- Closes the open front end of a handrail that visitors touch and brush past, about 960 mm above the floor.
- The rail is steel box section, 45 x 20 outside with 3 mm corners and 41 x 16 inside with 1 mm corners. Its end is cut square; that face is the datum.
- Nothing stands in front of the rail.
- It must look like part of the coated rail and leave no corner to catch a hip or a sleeve.
- Loads: knocks and idle pulling by hand.
- Indoors; 80 a year.

Eighty a year doesn't pay for a mould, so the cap is sintered in PA12 and painted to match the rail.

Outside, it continues the 45 x 20 section with its 3 mm corners. In plan the nose is a half circle of 22.5 mm radius and stands 22.5 mm out, so the rail's two side corners are gone. Square upper and lower edges on the nose would fall short of the brief, for they could catch a sleeve. Both are therefore rounded at 3 mm, and run on from the rail's corners.

A plug of 40.7 x 15.7 reaches 14 mm into the bore. That leaves 0.15 mm a side for glue, and its 1.5 mm corners clear the tube's. A 0.8 mm chamfer leads it in. A 30 x 10 pocket, 24 deep from the plug's end, saves powder and leaves at least 2.8 mm of wall behind the chamfer.

The model, in CadQuery:

```python
"""Rail cap."""

import cadquery as cq

TUBE_WALL = 2
TUBE_CORNER = 3
RAIL = (45, 20)

wide, high = RAIL

section = (
    cq.Sketch()
    .push([(-wide / 4, 0)])
    .rect(wide / 2, high)
    .reset()
    .vertices("<X")
    .fillet(TUBE_CORNER)
)
# carries the rail's corners round the nose
cap = cq.Workplane("XY").placeSketch(section).revolve(180, (0, 0, 0), (0, 1, 0))

plug = (
    cq.Workplane("XY")
    .rect(wide - 2 * TUBE_WALL - 0.3, high - 2 * TUBE_WALL - 0.3)
    .extrude(-14)
    .edges("|Z")
    .fillet(1.5)
    .faces("<Z")
    .edges()
    .chamfer(0.8)
)

pocket = cq.Workplane("XY", origin=(0, 0, -14)).rect(30, 10).extrude(24)

result = cap.union(plug).cut(pocket)
```
